Two upright side plates form the frame of a 15 kg field robot. At four places something must hold them parallel, with their inner faces 100 mm apart. Take one inner face as datum: the other lies at 100.

Each plate is 4 mm thick and has a 5.5 mm hole on the part's axis, reached only from outside. The part is pulled tight between the plates and must also stand the robot's full weight, 150 N, along its length when the machine tips onto its side. Vibration, dust and damp soil. We build one robot a year, so four pieces. Students should be able to make a spare on a small lathe.

A tube with one long bolt would do, but then both plates come loose together when the bolt is drawn. A solid bar with a thread in each end lets either plate come off alone.

I use 10 mm bright 6061 bar, faced to 100 mm, which sets the frame's width directly. The 5.5 mm holes call for M5. Threads 14 mm deep take a 16 mm screw through the 4 mm plate, with 12 mm engaged. Round an M5 thread the bar leaves a 2.5 mm wall.

Between its 0.4 mm chamfer and the plate's 5.5 mm hole, the end face bears on 43 mm². A screw tightened to 3 kN presses it with 70 MPa; the 150 N of a tipped robot adds under 4 MPa. Facing, drilling and tapping are all it needs.

CAD program (build123d, mm):

```python
"""Frame spacer."""

from collections import namedtuple
from functools import cache
from build123d import *

X, Y, Z = Vector(1, 0, 0), Vector(0, 1, 0), Vector(0, 0, 1)
ON_FLOOR = (Align.CENTER, Align.CENTER, Align.MIN)
PITCH = {2: 0.4, 3: 0.5, 4: 0.7, 5: 0.8, 6: 1, 8: 1.25}
LEAD_IN = 0.4
FRAME_HALF = 50
SPACER_D = 10
Drilling = namedtuple("Drilling", "at way d depth kind leads", defaults=[0])


def aim(at, z, x=None):
    """The place at a point whose z axis, and as nearly as can be whose x axis, point the given ways."""
    z = Vector(z).normalized()
    x = Vector(x) if x is not None else (Y if abs(z.X) > 0.9 else X)
    return Location(Plane(Vector(at), x - z * x.dot(z), z))


def core(d):
    return round(d - PITCH[d], 1)


def lead_in(at, way, d):
    """Chamfers the mouth of a bore that goes in that way."""
    with Locations(aim(at, way)):
        Cone(d / 2 + LEAD_IN, d / 2 - LEAD_IN, 2 * LEAD_IN, align=ON_FLOOR, mode=Mode.SUBTRACT)


def mouths(hole):
    """Place and way in of each lead-in."""
    return [(Vector(hole.at), hole.way), (Vector(hole.at) + hole.way * hole.depth, -hole.way)][:hole.leads]


def drill(holes):
    """Cuts drilled, reamed and tapped holes into the piece that is being built."""
    for hole in holes:
        with Locations(aim(hole.at, hole.way)):
            Cylinder(hole.d / 2, hole.depth, align=ON_FLOOR, mode=Mode.SUBTRACT)
            if hole.kind == "tapped":
                Cylinder(core(hole.d) / 2, hole.depth + 2 * PITCH[hole.d], align=ON_FLOOR, mode=Mode.SUBTRACT)
            if hole.kind == "sunk":  # ISO 10642 M4
                Cone(4.5, hole.d / 2, 4.5 - hole.d / 2, align=ON_FLOOR, mode=Mode.SUBTRACT)
        for at, way in mouths(hole):
            lead_in(at, way, hole.d)


def outline(points, plane=Plane.XY, corner=0, holes=(), windows=()):
    """A polygon with rounded corners, round holes (x, y, d) and windows (points, corner radius)."""
    with BuildSketch(plane) as sketch:
        for k, (loop, radius) in enumerate([(points, corner), *windows]):
            with BuildSketch(mode=Mode.SUBTRACT if k else Mode.ADD) as shape:
                with BuildLine():
                    Polyline(*loop, close=True)
                make_face()
                if radius:
                    fillet(shape.vertices(), radius)
        for x, y, d in holes:
            with Locations((x, y)):
                Circle(d / 2, mode=Mode.SUBTRACT)
    return sketch.sketch


def spin(profile, mode=Mode.ADD):
    """Revolves a half section of (diameter, z) about z."""
    revolve(outline([(d / 2, z) for d, z in profile], Plane.XZ), Axis.Z, mode=mode)


def barrel(d, length, bore=0, start=0):
    """The half section of a plain round piece with broken edges."""
    end = start + length
    return [(bore, start), (d - 2 * LEAD_IN, start), (d, start + LEAD_IN), (d, end - LEAD_IN), (d - 2 * LEAD_IN, end), (bore, end)]


def end_taps(length, d, depth):
    return [Drilling((0, 0, 0), Z, d, depth, "tapped"), Drilling((0, 0, length), -Z, d, depth, "tapped")]


SPACER_TAPS = end_taps(2 * FRAME_HALF, 5, 14)


@cache
def make_frame_spacer():
    with BuildPart() as spacer:
        spin(barrel(SPACER_D, 2 * FRAME_HALF))
        drill(SPACER_TAPS)
    return spacer.part


result = make_frame_spacer()
```
